A folding handle on a drum case needs a mount that holds its bail to the case's crown. Datum: the crown, under the pivot.

- The crown is a soft polyethylene wall, 3.2 mm thick, curved to a radius of 215.9 mm. Each fixing through it gets a steel washer inside, 20 mm across and 1.2 mm thick.
- The bail is 6.5 mm rod. Its two ends, 40 mm apart, turn on an axis 1.5 mm above the crown; its legs rise at ±35.5 mm. It lies toward the back and must stop upright.
- A strap, 38 mm wide, runs between the ends in a channel. This is 6 mm deep, 48 mm wide at its floor and about 57 mm across its rounded lips, so the rod ends, which reach 1.75 mm below the datum, have room in it. The strap's upper face is 1.4 mm below the crown at 12 mm ahead of the pivot, and climbs to 2 mm above it at 35 mm ahead, where the lid's edge is.
- Load: 400 N straight up through the bail.
- Outdoor use, wet hands; one a case, 5,000 a year.

The mount has to bridge the strap, trap two rod ends and spread 400 N into a soft wall. One pressing does the first two and shares the pull among four rivets, whose washers spread it into the wall: 2 mm mild steel, 97 × 64 mm, blanked, formed to the crown's curve, pierced and powder coated.

A hump across the middle stands 5.5 mm high inside and leaves the rod 0.75 mm of play above. It widens into two wings. Notches let the legs swing, and each notch's front edge, 3.3 mm ahead of the pivot, meets the 6.5 mm rod just as it comes upright.

The front edge is flared up at 12° so that the climbing strap doesn't rub on it. The plate reaches 32 mm forward, 3 mm short of the lid.

Four 5 mm rivets at ±39 and ±23 mm surround the pull evenly. It draws the plate off the wall, so the wall is loaded from inside, under the washers: 100 N on 292 mm² is 0.34 MPa. On the rivets' 9 mm heads alone, which sit inside, it would be about seven times that, so no washer may be left out. Half the plate carries 100 N × 23 mm; even as a flat strip 30 mm wide it would see about 115 MPa, half its yield.

CAD program (CadQuery, mm):

```python
"""Handle plate."""

from math import asin, degrees, hypot, radians, sqrt, tan
import cadquery as cq

WALL = 3.2
DRAFT = 1
SLOPE = tan(radians(DRAFT))
LID_R = 223
LID_DEPTH = 60
EDGE_R = 10
LID_PLAY = 1.5
LID_SEAT_R = EDGE_R - WALL  # the base's rim seats in the lid's inside corner, on six lands round the case
RIM_Y = EDGE_R - sqrt(LID_SEAT_R**2 - (LID_SEAT_R - LID_PLAY) ** 2)
BASE_INSET = (LID_DEPTH - EDGE_R) * SLOPE + WALL + LID_PLAY
PIVOT_Y = 95
CROWN_R = LID_R - BASE_INSET - (PIVOT_Y - RIM_Y) * SLOPE
PLATE_L, PLATE_W, PLATE_T, PLATE_CORNER, SCALLOP = 97, 64, 2, 10, 4
HUMP_L, HUMP_W, HUMP_H, HUMP_DRAFT, HUMP_R, FLANGE_R = 61, 5, 5.5, 18, 3, 4
WING_FROM, WING_TO, WING_REACH, WING_R, STOP_Y, NOTCH_TO = 23, 33, 7, 12, 3.3, 8
RELIEF_TO, RELIEF_R = 16, 4  # the notch ends in a round beyond the hump's foot
FLARE_W, FLARE_FROM, FLARE_RISE, FLARE_FLANK, FLARE_R = 44, 17, 12, 28, 8  # the front edge is turned up, clear of the strap
RIVET_X, RIVET_Y = 39, 23
RIVET_HOLE = 5.2
PLATE_HOLES = [
    cq.Location((0, y, -CROWN_R))
    * cq.Location((0, 0, 0), (0, 1, 0), degrees(asin(x / CROWN_R)))
    * cq.Location((0, 0, CROWN_R))
    for x in (-RIVET_X, RIVET_X)
    for y in (-RIVET_Y, RIVET_Y)
]


def plate_form(length, width):
    """What the handle plate lies on: the crown's curve, a hump for the bail that widens into two wings, and the flare."""
    crown = cq.Workplane("XZ", origin=(0, width / 2, -CROWN_R)).circle(CROWN_R).extrude(width)

    y = HUMP_W / 2
    plan = (
        cq.Sketch()
        .polygon([
            (-length, y),
            (-length, -y - WING_REACH),
            (-WING_TO, -y - WING_REACH),
            (-WING_FROM, -y),
            (WING_FROM, -y),
            (WING_TO, -y - WING_REACH),
            (length, -y - WING_REACH),
            (length, y),
            (-length, y),
        ])
        .vertices("not (<X or >X)")
        .fillet(WING_R)
    )
    hump = (
        cq.Workplane("XY", origin=(0, 0, HUMP_H))
        .placeSketch(plan)
        .extrude(-3 * HUMP_H, taper=-HUMP_DRAFT)
    )

    top = FLARE_W / 2
    foot = top + 2 * HUMP_H / tan(radians(FLARE_FLANK))
    section = (
        cq.Sketch()
        .polygon([(-foot, -2 * HUMP_H), (foot, -2 * HUMP_H), (top, 0), (-top, 0), (-foot, -2 * HUMP_H)])
        .vertices(">Y")
        .fillet(FLARE_R)
    )
    flare = (
        cq.Workplane(cq.Plane((0, -FLARE_FROM, 0), (1, 0, 0), (0, -1, tan(radians(FLARE_RISE)))))
        .workplane(offset=-width / 2)
        .placeSketch(section)
        .extrude(width)
    )

    def on_crown(edge):
        """Whether an edge is a foot of the hump or the flare, inside the form's border."""
        p = edge.positionAt(0.5)
        inside = abs(p.x) < length / 2 - 1 and abs(p.y) < width / 2 - 1
        return inside and abs(hypot(p.x, p.z + CROWN_R) - CROWN_R) < 0.01

    form = crown.union(hump).union(flare).intersect(cq.Workplane().box(length, width, 6 * HUMP_H))
    form = form.faces(">Z").edges("not (<X or >X)").fillet(HUMP_R)
    return form.edges().filter(on_crown).fillet(FLANGE_R)


def plate_plan():
    x, y = PLATE_L / 2, PLATE_W / 2
    base = cq.Workplane("XY", origin=(0, 0, -2 * HUMP_H))
    notch = (  # the front edge of each stops the bail upright
        cq.Sketch()
        .polygon([
            (HUMP_L / 2, -STOP_Y),
            (x + 1, -STOP_Y),
            (x + 1, NOTCH_TO),
            (HUMP_L / 2, RELIEF_TO),
            (HUMP_L / 2, -STOP_Y),
        ])
        .vertices("<X")
        .fillet(RELIEF_R)
    )
    notches = base.placeSketch(notch).extrude(4 * HUMP_H).mirror("YZ", union=True)
    plan = (
        base.moveTo(WING_TO, -y)
        .lineTo(x - PLATE_CORNER, -y)
        .tangentArcPoint((PLATE_CORNER, PLATE_CORNER))
        .lineTo(x, y - PLATE_CORNER)
        .tangentArcPoint((-PLATE_CORNER, PLATE_CORNER))
        .lineTo(WING_TO, y)
        .spline([(0, y - SCALLOP), (-WING_TO, y)], tangents=[(-1, 0), (-1, 0)], includeCurrent=True)
        .lineTo(PLATE_CORNER - x, y)
        .tangentArcPoint((-PLATE_CORNER, -PLATE_CORNER))
        .lineTo(-x, PLATE_CORNER - y)
        .tangentArcPoint((PLATE_CORNER, -PLATE_CORNER))
        .lineTo(-WING_TO, -y)
        .spline([(0, SCALLOP - y), (WING_TO, -y)], tangents=[(1, 0), (1, 0)], includeCurrent=True)
        .close()
        .extrude(4 * HUMP_H)
    )
    return plan.cut(notches)


form = plate_form(PLATE_L + 10, PLATE_W + 10)
plate = form.solids().shell(PLATE_T).intersect(plate_plan())
rivet = cq.Workplane().cylinder(4 * PLATE_T, RIVET_HOLE / 2).val()
for hole in PLATE_HOLES:
    plate = plate.cut(cq.Workplane(obj=rivet.moved(hole)))

result = plate
```
